- Fixes a round tube to the underside of a flat steel plate, square to it. Two tubes carry the navigation lidar of a driverless truck, and each is held at a shelf and at a platform.
- Tube: 38.1 outside, 3 mm wall, stainless. At the shelf it passes through; at the platform it ends at the plate's underside.
- Plate: 6.35 thick, with three 6.6 holes on a circle of 68 for M6 x 16 button screws from above.
- The tube's height must be adjustable at assembly, then locked with a hand tool.
- Worst load: a knock of 100 N, 500 above the shelf, shared by two tubes; 25 N m here.
- In plain view, about 2 m up.
- 600 a year.

A flange with a long hub keeps the tube square. The hub gives 36 mm of bore, at 38.2 a sliding fit on the tube, so the height can be set before the screw is tightened.

At four a truck, turning time counts, and 6061-T6 cuts fast. It also keeps weight down at the top of the tower.

The flange is 84 across and 12 thick. The M6 screws pass 6.35 of plate and find 9.6 mm of thread, about one and a half diameters, which suits aluminium. With 25 N m over an arm of 51 mm they carry about 0.5 kN.

The hub is 58 in diameter, so its wall is 9.9 mm. An M8 x 10 set screw then has thread along its whole length and doesn't stand out. It sits 24 below the plate, halfway down the free part of the hub, where a hex key can reach it.

The model, in build123d:

```python
"""Post flange."""

import math
from build123d import *

POST_D = 38.1
FLANGE_PCD, FLANGE_H = 68, 36


def across(x):
    """The plane across the truck at x: it is drawn in (y, z) and faces +x."""
    return Plane.YZ.offset(x)


def level(z):
    return Plane.XY.offset(z)


def polar(r, angle):
    return r * math.cos(math.radians(angle)), r * math.sin(math.radians(angle))


def circle_of(pcd, count, start=0):
    return [polar(pcd / 2, start + 360 * k / count) for k in range(count)]


def outline(*corners):
    """A face through corners (u, v). A third number rounds the corner, or chamfers it if negative."""
    points = [Vector(*c[:2]) for c in corners]
    runs = []
    for k, (corner, p) in enumerate(zip(corners, points)):
        back, on = (points[k - 1] - p).normalized(), (points[(k + 1) % len(points)] - p).normalized()
        r, half = corner[2] if len(corner) > 2 else 0, math.radians(back.get_angle(on)) / 2
        reach = r / math.tan(half) if r > 0 else -r
        runs.append((p + back * reach, p + (back + on).normalized() * (r / math.sin(half) - r) if r > 0 else None, p + on * reach))
    edges = []
    for (start, middle, end), following in zip(runs, runs[1:] + runs[:1]):
        if middle is not None:
            edges.append(Edge.make_three_point_arc(start, middle, end))
        elif (end - start).length > 1e-6:
            edges.append(Edge.make_line(start, end))
        if (following[0] - end).length > 1e-6:
            edges.append(Edge.make_line(end, following[0]))
    face = Face(Wire(edges))
    return face if face.normal_at().Z > 0 else -face


def turned(*profile, at=Plane.XY, mode=Mode.ADD):
    """Revolves a profile of (radius, height) about the normal of a plane."""
    revolve(at * (Plane.XZ * outline(*profile)), Axis(at.origin, at.z_dir), mode=mode)


def rounds(plane, points, d, depth, mode=Mode.ADD):
    """Cylinders that stand on a plane; a negative depth goes behind it."""
    with Locations(*(plane.location * Pos(u, v, depth / 2) for u, v in points)):
        Cylinder(d / 2, abs(depth), mode=mode)


def holes(plane, points, d, depth):
    rounds(plane, points, d, depth, Mode.SUBTRACT)


with BuildPart() as flange:
    turned((POST_D / 2 + 0.05, 0, -0.6), (42, 0, -0.5), (42, -12, -1), (29, -12), (29, -FLANGE_H, -1), (POST_D / 2 + 0.05, -FLANGE_H, -0.6))
    holes(level(0), circle_of(FLANGE_PCD, 3, 60), 6, -12)
    holes(across(0), [(0, -24)], 8, 30)

result = flange.part
```
